This is the left wall of a lift-off engine hood, 2,080 mm long and 840 mm wide, that keeps rain off and is welded to its roof and front; sizes run back from the hood's front face and up from the deck. The roof's edge is 933 mm up and 367 mm from the centre line, falling 8 degrees ahead of 680 mm; the front's bevelled corner ends 24 mm back, and the wall begins 1 mm behind it; the wall takes a flush hatch 592 x 440 (from 200 back, 327 up), a top-hinged door 714 x 434 (from 908 back, 341 up) with M6 hinge screws at 983, 1,027, 1,503 and 1,547 back, 799.5 up, and hoses at 1,411 back, 240 mm across up to 170 high, rounding off to 280. Deck threads M8 lie 15 mm outside the wall at 260, 670, 1,060 and 1,592; chain trays start 28 mm outside it, and a tank 6 mm outside it from 1,635 back.

Sheet of 2 mm DC01, laser-cut and folded, suits a large panel made 60 times a year: every opening comes from the cutting program and needs no tool. The panel is powder coated after the hood is welded.

- **Eave:** the top edge turns in at 45 degrees for about 74 mm to meet the roof. The fold stiffens the long edge. Towards the front it is trimmed to the falling roof and runs out 298 mm back; the wall's own top meets the roof at 289 mm, and the roof's weld fills the slit between, 9 mm long and up to 1.3 mm high. If the eave stopped at 345 mm, where it is still 8 mm wide and folds cleanly, it would leave a three-cornered hole, 56 mm long and up to 10 mm wide, that lets rain in. The tip ahead of that is too narrow to reach across the press brake's die, so it is hammered in to the roof's edge before welding.
- **Feet:** flanges 26 mm wide carry the bolt holes and stay 2 mm inside the chain trays, so the hood lifts straight up. They are interrupted at the hoses and end 7 mm before the tank.
- **Hoses:** the opening is 250 mm wide with a round top and is open at the bottom, so the hood comes off with the hoses in place.
- **Hatch and door:** openings of 596 x 444 and 720 x 440 leave gaps of 2 and 3 mm all round.
- **Bolt holes:** 10 mm for M8, to allow for welding errors.

CAD program (OpenSCAD, mm):

```openscad
/*
Left hood side.

x = 0 lies 960 behind the hood's front face, y = 0 on its centre line, and z = 0 lies 530 under the deck; x runs back, and the wall is at -y.
*/

$fn = 96;
eps = 0.01;

SIDES = [-1, 1];
CLEAR_6 = 6.6;  // clearance hole, ISO 273 medium
DECK_Z = 530;
PANEL_T = 2;
HOOD_Y = 420;
HOOD_X = [-960, 1120];
HOOD_NOSE = 24;
ROOF_Z = 1463;
EAVE_Z = 1409;
RIDGE_X = -280;
ROOF_SLOPE = 8;
EAVE_END_X = -662;  // the eave runs on until the roof's weld can fill what is left
HOOD_FOOT_W = 26;
HOOD_FOOT_XS = [[-850, 300], [595, 668]];  // the hood lifts off between the chain trays
HOOD_BOLT_XS = [-700, -290, 100, 632];
HOOD_BOLT_Y = 435;
HOOD_BOLT_HOLE = 10;
HOSE_ARCH_X = 451;
HOSE_ARCH_Z = 700;
HOSE_ARCH_R = 125;
HATCH_X = [-762, -166];
HATCH_Z = [855, 1299];
DOOR_X = [-55, 665];
DOOR_Z = [868, 1308];
DOOR_GAP = 3;
HINGE_XS = [45, 565];
HINGE_SCREW = [22, 23];
HINGE_Z = DOOR_Z[1] - DOOR_GAP / 2;
EAVE_L = (ROOF_Z - EAVE_Z) * sqrt(2) - PANEL_T;
ROOF_FALL = tan(ROOF_SLOPE);
BROW_Z = ROOF_Z - ROOF_FALL * (RIDGE_X - HOOD_X[0]);
EAVE_MEETS_X = RIDGE_X - (ROOF_Z - EAVE_Z + 1) / ROOF_FALL;

WALL_Y = HOOD_Y - PANEL_T;
WALL_FOOT_Z = DECK_Z + 2 * PANEL_T;
EAVE = [
    [-WALL_Y, EAVE_Z],
    [-WALL_Y + EAVE_L * sqrt(0.5), EAVE_Z + EAVE_L * sqrt(0.5)]
];

front = HOOD_X[0] + HOOD_NOSE + 1;
rear = HOOD_X[1];
wall_top = EAVE_Z - 1;

function left(angle) = [-sin(angle), cos(angle)];

// Height of the sloping roof's edge, measured up the eave.
function eave_edge(x) = EAVE_L - sqrt(2) * ROOF_FALL * (RIDGE_X - x);

// A rectangle between two values of each sketch coordinate.
module window(u, v, radius) {
    offset(r = radius) offset(delta = -radius)
        translate([u[0], v[0]]) square([u[1] - u[0], v[1] - v[0]]);
}

// Section of a sheet with one fold: the points run along one face, with the metal on their left.
module folded(points, t, steps = 24) {
    u = points[1] - points[0];
    v = points[2] - points[1];
    from = atan2(u[1], u[0]);
    to = atan2(v[1], v[0]);
    m = left(from);
    n = left(to);
    r = cross(u, v) > 0 ? 2 * t : -t;  // from the face to the bend's centre
    centre = points[1] + r * (m + n) / (1 + m * n);
    angles = [for (i = [0:steps]) from + (to - from) * i / steps];
    polygon(concat(
        [points[0]],
        [for (a = angles) centre - r * left(a)],
        [points[2], points[2] + t * n],
        [for (i = [steps:-1:0]) centre - (r - t) * left(angles[i])],
        [points[0] + t * m]
    ));
}

// Extrudes a YZ section from one x to another.
module along_x(start, end) {
    translate([start, 0, 0]) rotate([90, 0, 90])
        linear_extrude(end - start) children();
}

// Extrudes an XZ outline through the wall, and past each face by extra.
module left_wall(extra = 0) {
    translate([0, -WALL_Y + extra, 0]) rotate([90, 0, 0])
        linear_extrude(PANEL_T + 2 * extra) children();
}

module sheet() {
    left_wall()
        polygon([
            [front, WALL_FOOT_Z],
            [rear, WALL_FOOT_Z],
            [rear, wall_top],
            [EAVE_MEETS_X, wall_top],
            [front, BROW_Z + ROOF_FALL * HOOD_NOSE]
        ]);
    along_x(EAVE_END_X, rear)
        folded([[-WALL_Y, wall_top - 10], EAVE[0], EAVE[1]], PANEL_T);
    for (xs = HOOD_FOOT_XS)
        along_x(xs[0], xs[1])
            folded([
                [-HOOD_Y - HOOD_FOOT_W, DECK_Z],
                [-WALL_Y, DECK_Z],
                [-WALL_Y, WALL_FOOT_Z + 10]
            ], PANEL_T);
}

// the eave runs out under the sloping roof
module eave_runout() {
    low_x = EAVE_END_X - eps;
    high_x = RIDGE_X + 5;
    translate([0, EAVE[0][0], EAVE[0][1]]) rotate([45, 0, 0])
        linear_extrude(4 * PANEL_T, center = true)
            polygon([
                [high_x, eave_edge(high_x)],
                [low_x, eave_edge(high_x)],
                [low_x, eave_edge(low_x)]
            ]);
}

module wall_openings() {
    left_wall(eps) {
        window(HATCH_X, HATCH_Z, 4);
        window(DOOR_X, DOOR_Z, 2);
        hull()
            for (z = [DECK_Z, HOSE_ARCH_Z])
                translate([HOSE_ARCH_X, z]) circle(HOSE_ARCH_R, $fn = 192);
        for (x = HINGE_XS, s = SIDES)
            translate([x + s * HINGE_SCREW[0], HINGE_Z + HINGE_SCREW[1]])
                circle(d = CLEAR_6);
    }
}

difference() {
    sheet();
    eave_runout();
    wall_openings();
    for (x = HOOD_BOLT_XS)
        translate([x, -HOOD_BOLT_Y, DECK_Z - eps])
            cylinder(d = HOOD_BOLT_HOLE, h = PANEL_T + 2 * eps);
}
```
